Each end of a servo motor's rotor core is closed by a disc that backs up the magnets and lets balancing putty through. Sizes in mm from the shaft axis.

- Shaft: 22.04 across before it gets a straight knurl to grip the core, two opposite keyways 4 wide with floors at radius 9.7. At one end the disc fills a 2 mm space between core and shaft collar.
- Core: ten putty holes, 3.5 across, on radius 15.3. The first lies 1.5 degrees counter-clockwise of a keyway, seen from outside. The holes must line up.
- Magnets: ends between radius 19.3 and 22.3, bonded to the disc. It must not short their field.
- The rotor enters through a 46 bore.
- It slides on by hand, at up to 8000 rpm in use.
- 60,000 a year, the same piece for both ends.

A magnetic disc would lead the magnets' field round their ends, so this one is aluminium, 5052-H32. A flat piece with holes is a simple stamping; tumbling takes off the burrs.

At 2 mm it fills the space at the collar. The outside is 42, so it covers 1.7 of the magnets' 3 mm, enough to bond to. It stays 2 mm a side clear of the 46 bore.

The bore is 22.2 and slides over the shaft's seat, provided that the knurl's crests stay within 22.1 across. Two tabs, 3.9 wide and reaching in to radius 10, enter the keyways with 0.1 play. The four rounds at the tabs' roots are only 0.1: at 0.3, like those at the tips, they would foul the keyways' sharp edges by 0.07, and the disc wouldn't slide on by hand. At 0.1 they clear these edges by 0.04, and still by 0.02 if the knurl's crests reach 22.1. The tabs hold the ten 3.5 holes in line with the core's, so putty can be pressed in from outside after the rotor is built. Turned over for the other end, the disc lines up there as well. But the wrong way round its holes lie 3 degrees, or 0.8, off the core's, and the plain disc wouldn't show which face goes outward. So the outer face, which is the upper one in the model, has a punched dot, 1 across and 0.2 deep, midway between two holes.

The model, in FreeCAD:

```python
"""Balance disc. Its tabs keep its holes in line with those of the core, which take the balancing putty."""

import math

import FreeCAD as App
import Part
from FreeCAD import Vector

CORE_SEAT_D = 22
KEY_W, KEY_H = 4, 1.3  # two keyways for the tabs of laminations and discs, opposite each other for balance
PUNCH_R, ROOT_R = 0.3, 0.1  # at the tabs' tips, and at their roots, which clear the keyways' sharp edges
POLES = 10
STAGGER = 3
VENT_D, VENT_R = 3.5, 15.3
DISC_D, DISC_BORE, DISC_T = 42, 22.2, 2
TAB_PLAY = 0.1
DOT_D, DOT_DEPTH = 1, 0.2  # punched in the face that goes outward


def polar(radius, angle, z=0):
    a = math.radians(angle)
    return Vector(radius * math.cos(a), radius * math.sin(a), z)


def keyed_bore(diameter):
    bore = Part.makeCylinder(diameter / 2, DISC_T)
    bore.rotate(Vector(0, 0, 0), Vector(0, 0, 1), 90)  # the seam falls within a tab
    width = KEY_W - TAB_PLAY
    tab = Part.makeBox(width, KEY_W, DISC_T, Vector(-width / 2, CORE_SEAT_D / 2 - KEY_H + 0.3, 0))
    bore = bore.cut([tab, tab.rotated(Vector(0, 0, 0), Vector(0, 0, 1), 180)]).Solids[0]

    def upright_edges(shape):
        return [e for e in shape.Edges if abs(e.CenterOfMass.z - DISC_T / 2) < 1e-4]

    halfway = (CORE_SEAT_D - KEY_H) / 2  # between the tabs' tips and roots
    bore = bore.makeFillet(ROOT_R, [e for e in upright_edges(bore) if abs(e.CenterOfMass.y) > halfway])
    bore = bore.makeFillet(PUNCH_R, [e for e in upright_edges(bore) if 1 < abs(e.CenterOfMass.y) < halfway])
    return bore


disc = Part.makeCylinder(DISC_D / 2, DISC_T)
vents = [
    Part.makeCylinder(VENT_D / 2, DISC_T, polar(VENT_R, 90 + STAGGER / 2 + i * 360 / POLES))
    for i in range(POLES)
]
# the dot, midway between two holes
dot = Part.makeCylinder(
    DOT_D / 2, DOT_DEPTH, polar(VENT_R, 90 + STAGGER / 2 + 180 / POLES, DISC_T - DOT_DEPTH)
)

result = disc.cut([keyed_bore(DISC_BORE), dot] + vents)
Part.show(result)
```
